A guest answers a reception robot by touching a bar on its belly, and this is the bar, 50 a year. It fills an opening of 111 x 18 mm with corners of 7.3 mm radius in a curved panel 3 mm thick; the datum is the middle of that opening in the panel's outer skin. A circuit board lies about 15 mm behind, leaning 19° from upright. It senses a finger through two conductive foam pads, 12 x 12 mm, 17 mm to each side, 3 mm thick and to be squeezed to 2. The sensing surface may lie no deeper than 3 mm under the finger. In the middle a distance sensor must look out: a board of 18 x 13 x 1 mm with a chip of 4.9 x 2.5 x 1.6 mm on its front. The bar is fitted from behind, and must not come out forward.

Sensing through the part itself saves a moving button. It is sintered in PA12, painted white, and its whole back is coated with conductive lacquer, which is the electrode. The face is therefore 3 mm thick and no more.

It measures 110 x 17 mm, 0.5 mm clear all round, and stands 0.8 mm proud so that a finger finds it. Behind the panel a flange 2.5 mm wider on every side keeps it in. Two posts, 12 x 16 mm, run back to 2 mm before the board. They bring the lacquer to the foam, and the squeezed foam pushes the flange against the panel, so no screw is needed.

The sensor's board sits in a shallow recess of 18.6 x 13.6 mm. Its chip stands in a 6.5 x 4 mm window, just under the face, so the window's edges do not block its view.

With solid posts and a bare recess, the middle 46 mm of the bar would miss the 3 mm limit: lacquer would lie that close to the finger only in two strips 1.7 mm wide, so a touch there might go unnoticed. Each post therefore has a passage from side to side right behind the face, 10 mm high and 5 mm deep, lacquered inside. The recess is lacquered too, up to 1 mm from the window, and its floor and sides are lined with 0.2 mm insulating film under the sensor's board. So close behind the lacquer, that board can add about 25 pF to the electrode; the circuit board's designer is asked to tune the touch circuit for it.

CAD program (CadQuery, mm):

```python
"""Middle key, in the coordinates of the robot's egg-shaped body: x to the side, z up, the front toward -y.
The middle of the opening in the panel's outer skin lies at about (0, -161, 184)."""

import math
import cadquery as cq

FOAM_GAP = 2
WALL = 3
TORSO = [(45, 13, -57, -45, -33, 2), (49, 28, -70, -44, -18, 2), (57, 44, -83, -44, -3, 1.9), (71, 62, -99, -43, 15, 1.85),
         (94, 81, -117, -42, 35, 1.8), (131, 102, -139, -41, 57, 1.8), (180, 119, -160, -39, 76, 1.9), (240, 132, -177, -37, 91, 2.05),
         (305, 140, -189, -35, 101, 2.2), (375, 145, -197, -32, 106, 2.35), (450, 147, -202, -30, 108, 2.45)]
BACK_FULL = 2.3
z, wide, high = 184, 110, 17
KEY_PROUD = 0.8
SENSOR_WINDOW = (6.5, 4)
SENSOR_BOARD = (18, 13, 1)
SENSOR_SEAT = 14
KEY_Y = -158
KEY_TILT = 19
KEY_DEEP = 12
CUSHION, CUSHION_X, KEY_RIM = 12, 17, 1.5
PASSAGE = (10, 5)  # height and depth; it brings the lacquer behind the face through each post

tilt = math.radians(KEY_TILT)
KEY_FRAME = cq.Workplane(
    cq.Plane(origin=(0, KEY_Y, z), xDir=(1, 0, 0), normal=(0, math.cos(tilt), math.sin(tilt)))
).workplane(offset=KEY_DEEP)
across = cq.Workplane("XZ", origin=(0, -100, z))  # it extrudes toward the front


def full_curve(angle, full):
    """A point of the unit superellipse: 2 is a circle, more is fuller."""
    s, c = math.sin(math.radians(angle)), math.cos(math.radians(angle))
    r = (abs(s) ** full + abs(c) ** full) ** (-1 / full)
    return r * s, r * c


def egg(wall=0):
    """The egg, so far under its skin."""
    sections = []
    for k, (height, half, front, widest, rear, full) in enumerate(TORSO):
        a, b = TORSO[max(k - 1, 0)], TORSO[min(k + 1, len(TORSO) - 1)]
        lean = math.atan2(b[1] - a[1], b[0] - a[0])
        less, points = wall * math.cos(lean), []
        for angle in range(0, 360, 15):
            behind = not 90 <= angle <= 270
            u, v = full_curve(angle, BACK_FULL if behind else full)
            depth = (rear - widest if behind else widest - front) - less
            points.append(cq.Vector((half - less) * u, widest + depth * v, height + wall * math.sin(lean)))
        edge = cq.Edge.makeSpline(points, periodic=True, parameters=list(range(len(points) + 1)))
        sections.append(cq.Wire.assembleEdges([edge]))
    return cq.Solid.makeLoft(sections)


def key_prism(grow=0):
    """The key's outline, grown and extruded through the front of the egg."""
    outline = cq.Sketch().rect(wide + 2 * grow, high + 2 * grow).vertices().fillet(0.4 * high + grow)
    return across.placeSketch(outline).extrude(120)


# the cushions also push the key against the panel
posts = (
    across.pushPoints([(-CUSHION_X, 0), (CUSHION_X, 0)])
    .rect(CUSHION, high - 1)
    .extrude(120)
    .intersect(egg(1))
    .intersect(KEY_FRAME.workplane(offset=-FOAM_GAP).rect(200, 200).extrude(-100))
)
# the passages; the key's face closes them in front
passages = across.rect(4 * CUSHION_X, PASSAGE[0]).extrude(120).cut(egg(WALL - KEY_PROUD + PASSAGE[1]))
posts = posts.cut(passages)

key = (
    key_prism()
    .intersect(egg(-KEY_PROUD))
    .union(key_prism(2.5).intersect(egg(WALL + 0.1)))
    .cut(egg(WALL + 2))
    .cut(key_prism(-KEY_RIM).intersect(egg(WALL - KEY_PROUD)))
    .union(posts)
)

# the sensor's chip stands in its window, just under the face
seat = KEY_FRAME.workplane(offset=-SENSOR_SEAT)
# the recess is lacquered up to 1 mm from the window, and lined with 0.2 mm insulating film
recess = seat.rect(SENSOR_BOARD[0] + 0.6, SENSOR_BOARD[1] + 0.6).extrude(SENSOR_SEAT)
window = seat.placeSketch(cq.Sketch().rect(*SENSOR_WINDOW).vertices().fillet(1.2)).extrude(-10)

result = key.cut(recess).cut(window)
```
